- Carries the toothed rack along one 3,650 mm section of floor track, on which a one-tonne camera carriage drives.
- Datum: section middle x = 0, track centre line y = 0, tops of the cross plates z = 0.
- Below: five cross plates, 15 thick, middles at x = −1,417.5 and every 730 from there.
- Above: rack underside at z = 19.5, its back at y = −21. Twenty M10 screws at 182.5 pitch, symmetrical about x = 0, and two 8 mm dowels at x = ±1,460, all at y = −4.
- At each joint a 20 mm tie bar lies underneath, with M10 threads 25 and 125 from the joint at y = −38.
- Pinion load: 7.0 kN along x, 2.5 kN toward −y.
- Room: a flag's edge at y = −70; the pinion's underside passes at z = 22.
- 75 a year, dusty stages.

The sideways push decides the section, so a flat bar lies on its wide face: 70 by 19.5 gives 19.5 × 70³/12 = 557,000 mm⁴. Between two plates, taken as a simple span of 730, 2.5 kN bends it by 0.17 mm. At a free end 399 past the last plate it would be at least 0.45 mm. Four clearance holes of 11 therefore let the tie bars join it to its neighbours.

Bright S235 bar, 20 thick, is sawn and welded to the plates. Its top is then ground, which takes 0.5, and the screw holes are drilled and tapped in line, so welding can't shift them. The two dowel holes are drilled and reamed through the rack's own, once the rack has been set to the rails with a dial gauge. At 3,648 long it stays 1 mm short of each section end, and the beams never meet before the sections do.

The bar reaches from y = −56 to 14, clear of the flag by 14. Its edges are broken by 0.3 with a file.

CAD program (CadQuery, mm):

```python
"""Rack beam. Its y = 0 is the bar's middle, which lies at y = -21 from the track's centre line; x and z are the brief's."""

import math
import cadquery as cq

CLEAR = {3: 3.4, 4: 4.5, 5: 5.5, 6: 6.6, 8: 9, 10: 11, 12: 13.5, 16: 17.5, 20: 22}
SKIM = 0.5  # taken off seats and mounting faces after welding
SHEET_BREAK = 0.3
SECTION = 3650
RACK_BEAM, RACK_BEAM_Y = (SECTION - 2, 70, 20 - SKIM), -21  # it carries the rack from end to end
RACK_Y = 16
RACK_HOLE = 20
RACK_SCREWS, RACK_DOWEL_X = 20, (-1460, 1460)
SPLICE_SCREWS = (25, 125)
SPLICE_Y = -38

RACK_SCREW_X = [SECTION / RACK_SCREWS * (k + 0.5) - SECTION / 2 for k in range(RACK_SCREWS)]
SPLICE_HOLES = [(side * x, 0) for x in SPLICE_SCREWS for side in (-1, 1)]

result = (
    cq.Workplane("XY")
    .box(*RACK_BEAM, centered=(True, True, False))
    .edges()
    .chamfer(SHEET_BREAK)  # filed by hand after sawing and grinding
    .faces(">Z")
    .workplane(origin=(0, 0, 0))
    .pushPoints([(x, RACK_Y - RACK_HOLE - RACK_BEAM_Y) for x in RACK_SCREW_X])
    .hole(10)
    .pushPoints([(x, RACK_Y - RACK_HOLE - RACK_BEAM_Y) for x in RACK_DOWEL_X])
    .hole(8)
    .pushPoints([(math.copysign(SECTION / 2, x) - x, SPLICE_Y - RACK_BEAM_Y) for x, _ in SPLICE_HOLES])
    .hole(CLEAR[10])
    .faces("<Z")
    .edges("%CIRCLE")
    .chamfer(SHEET_BREAK)  # the drills' burrs are taken off by hand
)
```
